One thumb-sized button works a wearable's control box, and people lean on it with up to 50 N. Zero is the inner side of the box's 1.5 mm face, outward positive. The button moves in a ring of 30.6 mm bore, whose back opens to 33 mm at 0 and 35 mm at -1.1, with a notch at the top 3.3 mm wide that reaches 17.2 mm from the centre. A soft washer with a 26 mm hole lies behind, its front at -1.1. On the axis a switch tops out at -2.5 and travels 0.25 mm; a rubber tip, 3 mm across and 1 mm thick, goes between and gives 0.2 mm. The board's surface is at -4 and is backed by ribs at (-3.15, ±8) and (9.95, ±4.5). Two 1.6 mm light pipes show at 10.5 mm left and right. Make 20,000 a year.

The switch would not survive 50 N, so the load has to bypass it. I put four stops on the back, right over the board's ribs. They start 0.75 mm clear: 0.3 mm of gap, 0.25 mm of switch travel and 0.2 mm of squeeze in the tip. After that, 50 N on the middle puts 19 N on each of the two nearer stops, or 12 N/mm² on their 1.4 mm ends, which polycarbonate stands easily.

The disc is 30.2 mm, 0.2 mm clear all round, and dished by 0.6 mm so that a thumb finds it. A 32 mm flange behind the ring keeps it captive, and a 3 mm tab in the notch stops it turning, which keeps the stops over their ribs.

A raised land presses 0.2 mm into the washer. That seals the gap and springs the button back out. A short stem carries the rubber tip, and two through holes take the light pipes. It is injection moulded, gated at the rim opposite the tab.

The part in build123d (millimetres):

```python
"""Button. The dished round face, with a stem for its rubber tip and four stops. z = 0 is the front shell's ceiling."""

from build123d import *

DEPTH = 25
FLOOR = 1.5
SLIP = 0.1  # play a side where mouldings go together
BUTTON_D = 30.2
DISH = 0.6
BUTTON_FLANGE = 32
FACE_FLANGE_T = 1.1
KEY_W = 3
FACE_SEAL = (26, 40)
FACE_PRELOAD = 0.2
LAMP_X, LAMP_D = 10.5, 1.6
SWITCH_GAP = 0.3
SWITCH_TRAVEL = 0.25
SWITCH_H = 1.5
TIP_D, TIP_T, TIP_GIVE = 3, 1, 0.2  # the button's rubber tip gives so much before the stops land, and puts about 5 N on the switch
STOP_D, STOP_Y = 1.5, (8, 4.5)  # the button's stops land on the board over the left rib and the right one
BOARD_Z = 18.5
BOARD_T = 1
PUMP_X = 3.4
PUMP_W = 10
PAD_GAP = 1
RIB_T = 1.1
ON_FLOOR = (Align.CENTER, Align.CENTER, Align.MIN)
HANGING = (Align.CENTER, Align.CENTER, Align.MAX)
BOARD_TOP = BOARD_Z + BOARD_T
CEILING = DEPTH - FLOOR
RIB_X = [PUMP_X + s * (PUMP_W / 2 + PAD_GAP + RIB_T / 2) for s in (-1, 1)]
STOPS = [(x, s * y) for x, y in zip(RIB_X, STOP_Y) for s in (1, -1)]
BUTTON_TRAVEL = SWITCH_GAP + SWITCH_TRAVEL + TIP_GIVE
TIP_TOP = BOARD_TOP + SWITCH_H + SWITCH_GAP + TIP_T

r, top, foot = BUTTON_D / 2, FLOOR - 0.1, TIP_TOP - CEILING
stop = BOARD_TOP + BUTTON_TRAVEL - CEILING
land, flange = -FACE_FLANGE_T - FACE_PRELOAD, FACE_FLANGE_T - 0.05
with BuildPart() as button:
    with BuildSketch(Plane.XZ):
        with BuildLine():
            Polyline((0, top - DISH), (0, foot), (TIP_D / 2, foot), (TIP_D / 2 + 0.1, -DISH), (FACE_SEAL[0] / 2 + 0.2, 0), (FACE_SEAL[0] / 2 + 0.4, land), (r - 0.3, land), (r, -flange),
                     (BUTTON_FLANGE / 2, -flange), (BUTTON_FLANGE / 2, 0), (r, 0), (r, top - 0.3), (r - 0.3, top), (r - 2.5, top))
            TangentArc((0, top - DISH), (r - 2.5, top), tangent=(1, 0))
        make_face()
    revolve(axis=Axis.Z)
    with Locations((0, BUTTON_FLANGE / 2)):
        Box(KEY_W, 2, flange, align=HANGING)
    with Locations(*[(x, y, stop) for x, y in STOPS]):
        Cone(STOP_D / 2 - 0.05, STOP_D / 2, -stop, align=ON_FLOOR)
    with GridLocations(2 * LAMP_X, 0, 2, 1):
        Cylinder(LAMP_D / 2 + SLIP / 2, 2 * FLOOR, mode=Mode.SUBTRACT)

result = button.part
```
